This back half of a ride-on car's greased gearcase slips over the 12 mm axle, is the output gear's bearing, and holds the motor and two gear pins. Measured from the axle's axis and the motor's face (height 0), the output gear's bore is 23.1 mm at height 39.2, opening 0.75 degrees a side down to 3.6; 8 and 5 mm pins stand at 46.375 and 80.75 mm, feet at -4 and knurled to a mean of 0.1 mm over size for 6 mm, with gears starting at 3.6 and 6; the motor, at 106.35 mm, has a 35.8 mm can, a 13 mm boss and two M3 holes 25 mm apart, 4 mm deep, for M3 x 8 screws with 0.5 mm washers. The cover seats at height 11 on radii of 45.5 mm (axle) and 23.5 mm (motor), with 2.9 x 13 mm screws: one from the front at 122.5 mm, through a 2.5 mm seat whose underside is at height 17.5, and three from behind, at 70 mm and 26 mm either side, where the cover's bosses end at height 14, and 49.5 mm beyond the axle; 200,000 a year, outdoors, 21.4 N m at stall.

At this volume I mould it in PP-GF30, which shrugs off damp and is stiff enough to hold the centres. The mould parts at the seam and pulls straight.

The post is 22.8 mm at its top and tapers with the gear's bore, leaving 0.3 mm of play. Solid, it would sink and warp. It is therefore two tubes with 1.3 mm walls at the top, tied by four ribs and cored from both ends to a 2 mm web, which also keeps the mould's cores short. A land at height 3.3 gives the gear 0.3 mm of float.

The pin sockets are 0.04 mm under the knurls' mean diameter and reach below the floor for depth. On the back, the 5 mm pin's socket stands very near the motor's collar: 0.05 mm at the floor and 0.26 mm at the socket's end, and the 1.5 mm rib alone would fill only part of the gap. Steel that thin would soon break in the mould, so the gap is filled 6 mm wide and down to the socket's end at height -5.9, which leaves the steel beside it 1.2 mm or more. The motor sits in a 13.15 mm hole and a 10 mm deep collar. Pads 4 mm high under its screws let 3.5 mm of thread into the motor, inside its 4 mm limit. A 3 mm lip locates the cover, and ribs on the back stiffen the floor round the post.

CAD program (build123d, mm):

```python
"""Base."""

import math
from collections import namedtuple
from functools import cache
from build123d import *

Stage = namedtuple("Stage", "module pinion wheel shift addendum corner clearance thinned")
STAGE_1 = Stage(0.8, 10, 54, 0.45, 0.85, 0.3, 0.3, (0.14, 0.1))  # leaves room for the nylon wheel to swell
STAGE_2 = Stage(1.25, 10, 45, 0.4, 0.9, None, 0.35, (0.15, 0.12))
STAGE_3 = Stage(1.75, 9, 44, 0.45, 0.7, 0.38, 0.45, (0.65, -0.4))  # the steel pinion gives thickness to the plastic wheel
STAGES = (STAGE_1, STAGE_2, STAGE_3)
CENTRES_1, CENTRES_2, CENTRES_3 = (stage.module * (stage.pinion + stage.wheel) / 2 for stage in STAGES)
MIDDLE_Y = -CENTRES_3
FIRST_Y = MIDDLE_Y - CENTRES_2
MOTOR_Y = FIRST_Y - CENTRES_1
WALL = 2.5
DRAFT, BORE_DRAFT, FINE_DRAFT = 1, 0.75, 0.55  # walls and round bosses; the post's outside; the side bosses, the tip screw's rib and pilot, and the post's bore and pockets
BIG_R, SMALL_R = 45.5, 23.5  # at the seam
SEAM, LIP_TOP = 11, 14
LIP_INSET = 1.35
END_FLOAT = 0.3  # at each end of a gear
RING_TOP = 42
RECESS_FLOOR = 20
EDGE_R, INNER_EDGE_R = 1.5, 0.8
RECESS_W = 11
EAR_Y, EAR_R, EAR_ROOT_Y, EAR_ROOT_R = 49.5, 4, 42, 5.8
LEAD_IN = 0.4
RIB, RIB_H = 1.5, 2.2
CROSS_RIBS_Y = (-58, -93)
BACK_RIB_H, BACK_RING_R, BACK_SPOKES = 4, 37, 8
COLLAR_D, COLLAR_H, BOSS_HOLE_D = 36.1, 10, 13.15  # the motor's seat
BRIDGE_W = 6  # between the first pin's socket and the collar; leaves the mould's steel beside it 1.2 or more
PILOT_D, CLEAR_D, WELL_D = 2.55, 3.3, 6.2  # the pilot is 0.85 d half way along the thread, for a glass-filled resin
BOSS_D, WELL_BOSS_D = 6, 9.4
SCREW_SEAT = 3.5  # thickness under the heads on the back
TIP_SCREW_Y = -122.5
SIDE_X, SIDE_Y = 26, -70
SIDE_SCREWS = [(-SIDE_X, SIDE_Y), (SIDE_X, SIDE_Y)]
POST_D, POST_WALL, POST_RIBS = 22.8, 1.3, 4
POST_TOP = RING_TOP - WALL - END_FLOAT
AXLE_BORE = 12.55  # at both mouths; 12.14 at the waist
POST_WEB = 2
LAND_D, LAND_TOP = 28.4, 3.3  # thrust land
FIRST_PIN_D = 5
MIDDLE_PIN_D = 8
PIN_Z = -4
KNURL_OVER = 0.1  # the knurled foot over the ground shank
KNURL_GRIP = 0.04  # the knurl's mean diameter over its socket; its straight crests bite 0.25
SOCKET_FLOOR = 1.9
FIRST_Z = 6
MOTOR_PITCH = 25
PAD_D, PAD_TOP = 8, 4  # under the washers: the screws enter 3.5 of the 4 that the motor allows
MOTOR_SCREWS = [(-MOTOR_PITCH / 2, 0), (MOTOR_PITCH / 2, 0)]
MOTOR_CLEAR_D = 3.4
UP = (Align.CENTER, Align.CENTER, Align.MIN)
DOWN = (Align.CENTER, Align.CENTER, Align.MAX)


def level(z):
    return Plane.XY.offset(z)


def lean(height, angle=DRAFT):
    """How far a drafted wall moves in over its height."""
    return height * math.tan(math.radians(angle))


def polar(radius, angle):
    return radius * math.cos(angle), radius * math.sin(angle)


def teardrop(z, y1, r1, y2, r2):
    """Two circles on the y axis, the first above the second, and their common tangents."""
    tilt = math.asin((r1 - r2) / (y1 - y2))
    (xa, ya), (xb, yb) = polar(r1, -tilt), polar(r2, -tilt)
    with BuildSketch(level(z)) as outline:
        with BuildLine():
            ThreePointArc((xa, y1 + ya), (0, y1 + r1), (-xa, y1 + ya))
            Line((-xa, y1 + ya), (-xb, y2 + yb))
            ThreePointArc((-xb, y2 + yb), (0, y2 - r2), (xb, y2 + yb))
            Line((xb, y2 + yb), (xa, y1 + ya))
        make_face()
    return outline.sketch


def case_outline(z, inset=0):
    return teardrop(z, 0, BIG_R - inset, MOTOR_Y, SMALL_R - inset)


def ear_outline(z):
    return teardrop(z, EAR_Y, EAR_R, EAR_ROOT_Y, EAR_ROOT_R)


def section(points):
    """Half a section through the z axis, from (radius, z) corners; a third value rounds its corner."""
    with BuildSketch(Plane.XZ) as half:
        with BuildLine():
            Polyline(*[corner[:2] for corner in points], close=True)
        make_face()
        for r, z, rounding in (corner for corner in points if len(corner) > 2):
            fillet(half.vertices().sort_by_distance((r, z, 0))[0], rounding)
    return half.sketch


def socket(y, diameter, mouth, floor):
    """A pin's straight blind seat, with a lead-in."""
    way, r = math.copysign(1, floor - mouth), diameter / 2
    with BuildPart() as hole:
        revolve(section([(0, mouth), (r + LEAD_IN, mouth), (r, mouth + way * LEAD_IN), (r, floor), (0, floor)]), Axis.Z)
    return hole.part.moved(Location((0, y, 0)))


def pilot(x, y, mouth, floor):
    """The drafted blind hole of a thread-forming screw, with a lead-in."""
    way, r = math.copysign(1, floor - mouth), PILOT_D / 2
    with BuildPart() as hole:
        revolve(section([(0, mouth), (r + LEAD_IN, mouth), (r, mouth + way * LEAD_IN), (r - lean(abs(floor - mouth), FINE_DRAFT), floor), (0, floor)]), Axis.Z)
    return hole.part.moved(Location((x, y, 0)))


def circles_at(shape, z, radius=None):
    """The round edges at a height, or only those of one radius."""
    edges = shape.edges().filter_by(GeomType.CIRCLE).filter_by_position(Axis.Z, z - 0.01, z + 0.01)
    return [edge for edge in edges if radius is None or abs(edge.radius - radius) < 0.06]


def side_bosses(z, diameter):
    """The two inner screw bosses, each run out into its flank."""
    with BuildSketch(level(z)) as bosses:
        with Locations((SIDE_X + diameter / 4, SIDE_Y)):
            SlotCenterToCenter(diameter / 2, diameter)
        mirror(about=Plane.YZ)
    return bosses.sketch


PINS = ((MIDDLE_Y, MIDDLE_PIN_D), (FIRST_Y, FIRST_PIN_D))
POST_WAIST = (POST_TOP - BACK_RIB_H) / 2


def base_room():
    """The inside of the base, less what stands on its floor."""
    with BuildPart() as room:
        extrude(case_outline(LIP_TOP, WALL), WALL - LIP_TOP, taper=DRAFT)
        fillet(room.edges().group_by(Axis.Z)[0], INNER_EDGE_R)
        extrude(side_bosses(WALL, WELL_BOSS_D), LIP_TOP - WALL, taper=FINE_DRAFT, mode=Mode.SUBTRACT)
        # Floor ribs round the first gear's socket
        with BuildSketch(level(WALL)):
            with Locations(*[(0, y) for y in (*CROSS_RIBS_Y, FIRST_Y)]):
                Rectangle(2 * BIG_R, RIB)
            with Locations((0, sum(CROSS_RIBS_Y) / 2)):
                Rectangle(RIB, CROSS_RIBS_Y[0] - CROSS_RIBS_Y[1])
        extrude(amount=RIB_H, mode=Mode.SUBTRACT)
        # Rib from the tip boss to the wall
        with BuildSketch(level(WALL)):
            with Locations((0, TIP_SCREW_Y)):
                Rectangle(RIB, RECESS_W, align=(Align.CENTER, Align.MAX))
        extrude(amount=SEAM - WALL, taper=FINE_DRAFT, mode=Mode.SUBTRACT)
    return room.part


def post_pockets(z, inset):
    """The four pockets between the post's two tubes; inset: how much wider the outer tube is there."""
    with BuildSketch(level(z)) as outline:
        Circle(POST_D / 2 - POST_WALL + inset)
        Circle(AXLE_BORE / 2 + POST_WALL, mode=Mode.SUBTRACT)
        with PolarLocations(POST_D / 4, POST_RIBS, 180 / POST_RIBS):
            Rectangle(POST_D / 2, POST_WALL, mode=Mode.SUBTRACT)
    return outline.sketch


@cache
def make_base():
    with BuildPart() as base:
        # Tray, lip and ear
        extrude(case_outline(SEAM), -SEAM, taper=DRAFT)
        fillet(base.edges().group_by(Axis.Z)[0], EDGE_R)
        extrude(case_outline(SEAM, LIP_INSET), LIP_TOP - SEAM, taper=DRAFT)
        chamfer(base.edges().group_by(Axis.Z)[-1], LEAD_IN)
        extrude(ear_outline(SEAM), -SCREW_SEAT, taper=DRAFT)
        add(base_room(), mode=Mode.SUBTRACT)

        # Axle post and thrust land
        foot_r = POST_D / 2 + lean(POST_TOP - LAND_TOP, BORE_DRAFT)
        back_r = POST_D / 2 + WALL / 2
        revolve(section([(0, -BACK_RIB_H), (back_r, -BACK_RIB_H), (back_r + lean(BACK_RIB_H), 0), (LAND_D / 2, 0), (LAND_D / 2, LAND_TOP), (foot_r, LAND_TOP, LEAD_IN),
                         (POST_D / 2, POST_TOP - LEAD_IN), (POST_D / 2 - LEAD_IN, POST_TOP), (0, POST_TOP)]), Axis.Z)

        # Ribs and motor collar on the back
        revolve(section([(BACK_RING_R - RIB / 2, 0), (BACK_RING_R + RIB / 2, 0), (BACK_RING_R + RIB / 2 - lean(BACK_RIB_H), -BACK_RIB_H),
                         (BACK_RING_R - RIB / 2 + lean(BACK_RIB_H), -BACK_RIB_H)]), Axis.Z)
        with BuildSketch():
            with PolarLocations(POST_D / 2, BACK_SPOKES):
                Rectangle(BACK_RING_R - POST_D / 2, RIB, align=(Align.MIN, Align.CENTER))
            with Locations((0, -POST_D / 2)):
                Rectangle(RIB, -MOTOR_Y - COLLAR_D / 2 - POST_D / 2 - WALL / 2, align=(Align.CENTER, Align.MAX))
        extrude(amount=-BACK_RIB_H, taper=DRAFT)
        with BuildSketch():
            with Locations((0, MOTOR_Y)):
                Circle(COLLAR_D / 2 + WALL)
        extrude(amount=-COLLAR_H, taper=DRAFT)
        with Locations((0, MOTOR_Y, 0)):
            Cone(COLLAR_D / 2 + lean(COLLAR_H), COLLAR_D / 2, COLLAR_H, align=DOWN, mode=Mode.SUBTRACT)
        chamfer(circles_at(base, -COLLAR_H, COLLAR_D / 2 + lean(COLLAR_H)), LEAD_IN)

        # Bridge that fills the narrow gap between the first pin's socket and the motor collar
        with BuildSketch():
            with Locations((0, FIRST_Y)):
                Rectangle(BRIDGE_W, FIRST_Y - MOTOR_Y - COLLAR_D / 2 - WALL / 2, align=(Align.CENTER, Align.MAX))
        extrude(amount=PIN_Z - SOCKET_FLOOR, taper=DRAFT)

        # Pin sockets
        for (y, diameter), top in zip(PINS, (LAND_TOP, FIRST_Z - END_FLOAT)):
            with BuildSketch():
                with Locations((0, y)):
                    Circle(diameter / 2 + WALL)
            extrude(amount=PIN_Z - SOCKET_FLOOR, taper=DRAFT)
            with Locations((0, y, WALL)):
                Cylinder(diameter / 2 + WALL, top - WALL, align=UP)
            add(socket(y, diameter + KNURL_OVER - KNURL_GRIP, top, PIN_Z), mode=Mode.SUBTRACT)

        # Boss of the tip screw
        with BuildSketch(level(WALL)):
            with Locations((0, TIP_SCREW_Y)):
                Circle(BOSS_D / 2 + lean(RECESS_FLOOR))
        extrude(amount=RECESS_FLOOR - 2 * WALL, taper=DRAFT)
        add(pilot(0, TIP_SCREW_Y, RECESS_FLOOR - WALL, SOCKET_FLOOR), mode=Mode.SUBTRACT)

        # Axle bore and pockets, drafted from both ends
        waist_r = AXLE_BORE / 2 - lean(POST_TOP - POST_WAIST, FINE_DRAFT)
        revolve(section([(0, -BACK_RIB_H), (AXLE_BORE / 2 + LEAD_IN, -BACK_RIB_H), (AXLE_BORE / 2, LEAD_IN - BACK_RIB_H), (waist_r, POST_WAIST),
                         (AXLE_BORE / 2, POST_TOP), (0, POST_TOP)]), Axis.Z, mode=Mode.SUBTRACT)
        depth = POST_TOP - POST_WAIST - POST_WEB / 2
        extrude(post_pockets(POST_TOP, 0), -depth, taper=FINE_DRAFT, mode=Mode.SUBTRACT)
        extrude(post_pockets(-BACK_RIB_H, lean(depth)), depth, taper=FINE_DRAFT, mode=Mode.SUBTRACT)

        # Holes and screw pads for the motor
        with Locations((0, MOTOR_Y, 0)):
            Cylinder(BOSS_HOLE_D / 2, WALL, align=UP, mode=Mode.SUBTRACT)
            with Locations(*MOTOR_SCREWS):
                Cylinder(PAD_D / 2, PAD_TOP, align=UP)
                Cylinder(MOTOR_CLEAR_D / 2, PAD_TOP, align=UP, mode=Mode.SUBTRACT)
        chamfer(circles_at(base, 0, BOSS_HOLE_D / 2), LEAD_IN)

        # Wells and holes for the screws from behind
        with Locations(*SIDE_SCREWS):
            Cone(WELL_D / 2 + lean(LIP_TOP - SCREW_SEAT), WELL_D / 2, LIP_TOP - SCREW_SEAT, align=UP, mode=Mode.SUBTRACT)
        with Locations(*SIDE_SCREWS, (0, EAR_Y)):
            Cylinder(CLEAR_D / 2, LIP_TOP, align=UP, mode=Mode.SUBTRACT)
    return base.part


result = make_base()
```
